At its wrist end a robot's forearm tube has to plug into the side port of a joint housing, and come off again for repair. This part makes that link. z = 0 is the port's face, and z points toward the tube.

- Port: bore 60 H7 from a floor at z −2 to the end of its lip at z 10. The floor is open inside 47 mm.
- Eight M3 × 8 screws come through the lip in four rows of two, 14 mm apart, with the rows at 67.5° and every 90° on. They cross the bore at z 5.7 and rise 10° inward, to draw the part onto the floor.
- A 3 mm clocking hole in the floor, 26.8 mm from the axis, at 11.25°.
- Tube: 76 mm outside, end face at z 16, bored 71 mm for 22 mm and 70.6 mm for 3 mm more, with 3 mm pin holes 12.5 mm in at ±30°. Epoxy needs a 0.2 mm gap.
- Bending up to 35 N m.
- Eight wires with their ties pass through.
- 500 a year.

One end must come apart and the other is permanent, so the part is a screwed spigot and a bonded one on a common axis. It is turned from thick-walled 6061-T6 tube.

The wrist end is 59.99 mm across and sits on the port's floor. Its bore is only 40 mm, which leaves 10 mm of metal for the slanted M3 threads and the dowel, and still lets the wires through. The screws press with 8 × 2.5 × sin 10° = 3.47 kN on a ring 47 to 59 mm across, so the joint stays shut up to 3.47 × (59² + 47²) / (8 × 59) = 42 N m, above the 35 asked.

The 76 mm shoulder starts at z 10.8, 0.8 mm past the lip, so that the floor alone sets the part's depth.

The tube end is a 25 mm spigot, 70.96 mm wide at its root and 70.56 mm beyond. These steps match the tube's and hold the glue gap. No screws go in there, so a wall of 3.3 to 3.5 mm is enough.

CAD program (build123d, mm):

```python
"""Forearm plug."""

from collections import namedtuple
from dataclasses import dataclass
from math import sqrt
from build123d import *

PITCH = {2: 0.4, 3: 0.5, 4: 0.7, 5: 0.8, 6: 1, 8: 1, 20: 1.5}
COUNTERSINK = {3: 6.8}  # for ISO 10642 heads
LEAD = 0.5  # lead-in chamfer
SLIP = 0.02  # the glued spigot's radius under its bore's
SNUG = 0.005  # the same for the screwed spigot
BOND, LAND = 0.2, 3  # the tubes' laps: a step that holds the epoxy, between two lands that centre them
BAND_WIDTH = 10
BAND_WALL = 1.5
RUN_GAP = 0.8  # between a lip's end and what faces it
SOCKET_DEPTH = 2
RADIAL_Z, RADIAL_SLANT = 4.6, 10  # the coupling's screws rise inward, away from the socket's floor, so that they draw the spigot onto it
ROWS, ROW_PITCH, HEAD_SUNK = 4, 14, 0.3  # they stand side by side in rows, each drilled and driven from one direction
DOWEL_D = 3
DOWEL_SUNK = 5
DOWEL_ANGLE = 360 / 32
SLIDE_THICK = 2
SPRING_ROOM = 1.5
RING_HEIGHT = 5.5
ROOF = 6
BOARD_THICK = 1.6
BOARD_GAP = 3
HEAD_DEPTH = 8
GASKET_FITTED = 2.1


@dataclass(eq=False)
class JointSize:
    """One size of joint. Its z runs along the axis toward the cap, x toward the side port, from where the two axes cross."""
    name: str
    r: float  # barrel
    out: float  # to the output end
    port: float  # to the side port's face
    port_r: float
    wall: float
    rim: float  # the slanted rim, on the axis
    relief_r: float  # the arched relief on each flank
    relief_top: float
    relief_depth: float
    top: float  # of the cap
    cap_wall: float
    cap_edge: float
    bead: float  # height of the bead round the cap's rim
    bead_out: float
    rib_pitch: float
    ribs: int
    groove: tuple  # width and depth between the ribs
    panel: tuple  # plain field amid the ribs
    pillar: float  # half the square of the cap screws
    screw: int  # thread of gear and coupling
    count: int  # screws of output flange and coupling
    gear_count: int
    screw_lengths: tuple  # gear, output flange, coupling, brake
    spigot_r: float
    throat_r: float
    throat: float
    dowel_r: float
    gear_r: float
    gear_circle: float
    race_r: float
    race_h: float
    spline_r: float
    spline_circle: float
    spline_h: float
    flex_r: float
    flex_h: float
    pilot_r: float
    cord: float
    plate: float
    bulkhead: float
    stator_r: float
    rotor_r: float
    stack: float
    coil: float
    slots: int
    poles: int
    sleeve_r: float
    boss_r: float
    bearing: tuple  # bore radius, outer radius, width
    spring: tuple  # wave washer: inner radius, outer radius, strip, free height, newtons when fitted
    tube_bearing: tuple
    seat_r: float
    seal: tuple  # shaft radius, outer radius, width
    shaft_bore_r: float
    tube_r: float
    tube_wall: float
    tube_press: float  # its radius over that of its seat in the output flange
    brake_r: float
    brake_h: float
    ring_r: float
    cap_pillar: float
    deck_r: float  # brake plate, bracket and board
    deck_flat: float
    bridge: float  # y of the board's row of transistors
    pad: tuple  # the gap pad under it

    def __post_init__(self):
        self.end = RUN_GAP - self.out
        self.coupling = -self.out - BAND_WIDTH
        self.flange_face = self.coupling - SOCKET_DEPTH
        self.front_bearing = -self.out - 0.5 - self.bearing[2]
        self.race = -self.out + self.spline_h
        self.flex = self.race + 1 + self.race_h
        self.adapter = self.flex + self.flex_h
        self.floor = self.adapter + self.plate
        self.well = self.floor + self.bulkhead
        self.stack_start = self.floor + self.plate + 1 + self.coil
        self.stack_end = self.stack_start + self.stack
        self.sleeve = self.stack_end + self.coil + 4
        self.rear_bearing = self.stack_end + 1
        self.spring_seat = self.rear_bearing + self.bearing[2] + SPRING_ROOM
        self.brake = self.sleeve + self.plate - 1
        self.plate_top = self.brake + 3.5
        self.plate_seat = self.sleeve + 2.3
        self.brake_top = self.brake + self.brake_h
        self.motor_ring = self.brake_top + 1
        self.output_ring = self.motor_ring + RING_HEIGHT + 1
        self.roof = self.output_ring + RING_HEIGHT + 1
        self.roof_top = self.roof + ROOF
        self.head_seat = self.roof + 2.8
        self.board = self.roof_top + BOARD_GAP
        self.pillar_top = self.board + BOARD_THICK + self.cap_pillar
        self.skirt_r = self.sleeve_r - 6.5
        self.tube_foot = self.front_bearing - 1
        self.tube_start = self.tube_foot - 8.5
        self.tube_seat_r = self.tube_bearing[0]
        self.tube_bore_r = self.tube_r - self.tube_wall
        self.bush_r = self.tube_bore_r + 1.5
        self.room_r = self.gear_r + 0.5
        self.rebate_r = self.room_r + 1.5
        self.lip_r = self.port_r - BAND_WALL
        self.slide = GASKET_FITTED - self.out
        self.rebate = self.slide + SLIDE_THICK
        self.neck_r = self.stator_r - 2
        self.brake_circle = self.brake_r - 3
        self.cam_flat = self.seat_r - 0.7
        self.brake_flat = self.bearing[0] - 0.9
        self.nose_r = self.bearing[0] - 0.5
        self.head_y = -self.ring_r - 0.5 - HEAD_DEPTH / 2


SMALL = JointSize(
    "Small", r=39, out=44, port=48, port_r=38, wall=3.5, rim=36, relief_r=42, relief_top=-22, relief_depth=0.6,
    top=68, cap_wall=2, cap_edge=3.5, bead=5, bead_out=0.7, rib_pitch=5, ribs=14, groove=(1.8, 0.6), panel=(20, 44), pillar=20,
    screw=3, count=8, gear_count=8, screw_lengths=(25, 20, 8, 16), spigot_r=30, throat_r=23.5, throat=9, dowel_r=26.8,
    gear_r=35, gear_circle=32, race_r=26.5, race_h=13, spline_r=25, spline_circle=22, spline_h=8, flex_r=18, flex_h=2.5, pilot_r=27, cord=1,
    plate=3, bulkhead=7, stator_r=25, rotor_r=15, stack=13, coil=3.5, slots=12, poles=10, sleeve_r=28.5, boss_r=3.5,
    bearing=(7.5, 12, 5), spring=(9.5, 11.5, 0.3, 1.9, 60), tube_bearing=(5, 9.5, 5), seat_r=8.5, seal=(10, 14, 4),
    shaft_bore_r=5.65, tube_r=5.25, tube_wall=1.25, tube_press=0.01,
    brake_r=19, brake_h=12, ring_r=11, cap_pillar=14, deck_r=32.5, deck_flat=28.5, bridge=16, pad=(32, 5))
FORE_PIN_ANGLES = (-30, 30)
FORE_TUBE_R = 38
FORE_SEAT_R = 35.5
FORE_LAP = 25
PLUG_SHOULDER, PLUG_WALL = BAND_WIDTH + 6, 3.5
Holes = namedtuple("Holes", "kind d depth places")  # kind: drill, flat (counterbore), sink (for a countersunk screw), tap or ream; each place's z points out of the metal


def circle_of(r, count, z, start=0, down=False):
    """Places on a bolt circle, facing +z or -z."""
    return [Rot(0, 0, start + 360 * k / count) * Pos(r, 0, z) * Rot(180 * down, 0, 0) for k in range(count)]


def spokes(r, count, z, start=0):
    """Places round a barrel, facing outward."""
    return [Rot(0, 0, start + 360 * k / count) * Pos(r, 0, z) * Rot(0, 90, 0) for k in range(count)]


def pin_places(r, z, angles):
    return [spokes(r, 1, z, angle)[0] for angle in angles]


def coupling_places(j, lift=0):
    """The seats of a coupling's screws, or places so far out along their axes."""
    in_row = j.count // ROWS
    across = [ROW_PITCH * (k - (in_row - 1) / 2) for k in range(in_row)]
    seat = Rot(0, 90 + RADIAL_SLANT, 0) * Pos(0, 0, lift - j.screw - HEAD_SUNK)
    return [row * Pos(sqrt(j.lip_r ** 2 - (abs(y) + head_d(j.screw) / 2) ** 2), y, RADIAL_Z) * seat for row in circle_of(0, ROWS, 0, 45 + 180 / j.count) for y in across]


def dowel_place(j, z, down=False):
    return circle_of(j.dowel_r, 1, z, DOWEL_ANGLE, down)


def clearance(thread):
    return {3: 3.4, 4: 4.5, 5: 5.5}[thread]


def head_d(thread):
    return 1.5 * thread + 1


def half_section(profile):
    """The face to revolve about z. A corner (r, z, c) has a chamfer c, or a radius -c."""
    with BuildSketch() as section:
        with BuildLine():
            Polyline([p[:2] for p in profile], close=True)
        make_face()
        for r, z, size in (p for p in profile if len(p) == 3):
            corner = section.vertices().sort_by_distance((r, z, 0))[0]
            if size > 0:
                chamfer(corner, size)
            else:
                fillet(corner, -size)
    return Plane.XZ * section.face()


def ring(inner, outer, z0, z1):
    return half_section([(inner, z0), (outer, z0), (outer, z1), (inner, z1)])


def hole_section(kind, d, depth):
    """A tapped or reamed hole is drilled deeper than it is finished, and ends in the drill's point."""
    if kind == "flat":
        return ring(0, d / 2, -depth, 0)
    if kind == "sink":
        r, rim_r = clearance(d) / 2, COUNTERSINK[d] / 2
        return half_section([(0, 1), (rim_r + 1, 1), (r, r - rim_r), (r, -depth), (0, -depth)])
    core, more = {"drill": (d, 0), "ream": (d - 0.2, 1), "tap": (d - PITCH.get(d, 0), 2 * PITCH.get(d, 0))}[kind]
    step = [(core / 2, -depth), (core / 2, -depth - more)] if more else []
    return half_section([(0, 0), (d / 2, 0), (d / 2, -depth), *step, (0, -depth - more - 0.3 * core)])


def cut_holes(table):
    """Cuts a table of Holes out of the part that is being built."""
    for kind, d, depth, places in table:
        tool = Solid.revolve(hole_section(kind, d, depth), 360, Axis.Z)
        add([at * tool for at in places], mode=Mode.SUBTRACT)


def spigot_holes(j, z):
    """Slanted threads and dowel seat of a spigot whose port has its face at z."""
    start = j.screw / 2 - 0.2
    return [Holes("tap", j.screw, j.screw_lengths[2] + 1.6 * PITCH[j.screw] - start, [Pos(0, 0, z) * p for p in coupling_places(j, -start)]),
            Holes("ream", DOWEL_D - 0.02, DOWEL_SUNK, dowel_place(j, z - SOCKET_DEPTH, down=True))]


def pin_holes(r, z, angles, wall, at=Pos()):
    """Seats of a lap's cross pins."""
    return [Holes("ream", DOWEL_D - 0.02, wall + 0.5, [at * p for p in pin_places(r, z, angles)])]


def lap_spigot(r, root, tip):
    """The inner part of a lap, from its land to its tip."""
    step = root + (LAND if tip > root else -LAND)
    return [(r - SLIP, root), (r - SLIP, step), (r - SLIP - BOND, step), (r - SLIP - BOND, tip, LEAD)]


def forearm_plug_profile():
    """The forearm's wrist end, from the port's floor to the tip inside the tube."""
    r, neck, bore_r, tip = SMALL.spigot_r - SNUG, BAND_WIDTH + RUN_GAP, 20, PLUG_SHOULDER + FORE_LAP
    return [(bore_r, -SOCKET_DEPTH, 1), (r, -SOCKET_DEPTH, LEAD), (r, neck), (FORE_TUBE_R, neck, LEAD), (FORE_TUBE_R, PLUG_SHOULDER, 0.3), *lap_spigot(FORE_SEAT_R, PLUG_SHOULDER, tip),
            (FORE_SEAT_R - PLUG_WALL, tip, LEAD), (FORE_SEAT_R - PLUG_WALL, PLUG_SHOULDER, -2), (bore_r, PLUG_SHOULDER, 1)]


PLUG_HOLES = [*spigot_holes(SMALL, 0), *pin_holes(FORE_SEAT_R, PLUG_SHOULDER + FORE_LAP / 2, FORE_PIN_ANGLES, PLUG_WALL)]

with BuildPart() as part:
    revolve(half_section(forearm_plug_profile()), Axis.Z)
    cut_holes(PLUG_HOLES)

result = part.part
```
